In each of a drone's six motors this part holds the still windings and the bearings of the turning shaft. Heights count from its foot, which stands on a flat deck round a 27.8 mm pilot 2.5 mm high, with four M4 screws from below on a 46 mm circle. Two 12 × 28 × 8 mm ball bearings start at 8 and 22 mm; the lower one carries the lift, up to 132 N upward, and the upper one must float on a 1.5 mm wave washer. The stator, 60 mm in the bore and 15 mm high, starts at 12 mm and has a 4 mm key; peak torque is 5.8 N m. The rotor's hub, 16.5 mm across, sits on the upper bearing's inner ring at 30 mm; its vanes sweep over this part from 33.5 mm up. Warm, wet air passes by. 60,000 a year.

Shaft, stator and deck must share one axis, so I die-cast the body in A380 and turn the seats.

It is two thin rings on a 2 mm floor: the inner one holds the bearings, the outer one the stator. Four blocks bridge the rings, carry the M4 threads and stiffen the floor. The lower bearing's 27.98 mm bore runs down to the foot and also fits over the pilot, so one cut centres the motor.

Between the bearings a land narrows to 23 mm. Lift pushes the lower bearing up against it, so the press fit needn't carry the 132 N. The upper seat is 28.01 mm, which lets that bearing slide on its washer.

The stator rests on a 64 mm shoulder and is bonded to a 59.94 mm seat. A slot takes its key; 5.8 N m at 30 mm radius is only 193 N.

The model, in CadQuery:

```python
"""Stator base. Its foot is at z = 26, so take 26 from any z to get the height above the foot."""

import cadquery as cq

DECK_TOP = 26
MOTOR_CIRCLE = 46
BEARING_D = 28
BEARING_W = 8
BEARING_ZS = (34, 48)
STATOR_BORE = 60
STATOR_Z = 38
STATOR_H = 15
BASE_D, BASE_TOP, BASE_LAND_D = 64, 56, 23
WAVE_GAP = 1.5
STATOR_KEY_W = 4

STATOR_SEAT_D = STATOR_BORE - 0.06
BEARING_SEAT_D = BEARING_D - 0.02
SLIDING_SEAT_D, LAND_TOP = BEARING_D + 0.01, BEARING_ZS[1] - WAVE_GAP

seat, top = STATOR_BORE / 2, STATOR_Z + STATOR_H
r, upper, low = BEARING_SEAT_D / 2, SLIDING_SEAT_D / 2, BEARING_ZS[0] + BEARING_W  # for 6001 bearings: N7 below, which carries the lift; H6 above, which slides on a wave washer

base = (
    cq.Workplane("XZ")
    .polyline([
        (r + 0.5, DECK_TOP), (BASE_D / 2, DECK_TOP), (BASE_D / 2, STATOR_Z), (STATOR_SEAT_D / 2, STATOR_Z),
        (STATOR_SEAT_D / 2, top - 0.5), (STATOR_SEAT_D / 2 - 0.5, top), (seat - 1.6, top), (seat - 2.5, DECK_TOP + 2),
        (17.4, DECK_TOP + 2), (16.4, BASE_TOP), (upper + 0.5, BASE_TOP), (upper, BASE_TOP - 0.5),
        (upper, LAND_TOP), (BASE_LAND_D / 2, LAND_TOP), (BASE_LAND_D / 2, low), (r, low), (r, DECK_TOP + 0.5),
    ])
    .close()
    .revolve(360, (0, 0, 0), (0, 1, 0))
)

boss = (
    cq.Workplane("XY", origin=(MOTOR_CIRCLE / 2 - 0.8, 0, DECK_TOP + 1))
    .placeSketch(cq.Sketch().rect(14, 8).vertices().fillet(1))
    .extrude(8, taper=3)
)
for k in range(4):
    base = base.union(boss.rotate((0, 0, 0), (0, 0, 1), 45 + 90 * k))

key = (
    cq.Workplane("XY", origin=(-seat, 0, STATOR_Z))
    .rect(10, STATOR_KEY_W + 0.1)
    .extrude(STATOR_H + 1, taper=-2)
)
base = base.cut(key)

# threads are plain at the major diameter
threads = (
    cq.Workplane("XY", origin=(0, 0, DECK_TOP))
    .polarArray(MOTOR_CIRCLE / 2, 45, 360, 4)
    .circle(4 / 2)
    .extrude(11)
)
base = base.cut(threads)

result = base
```
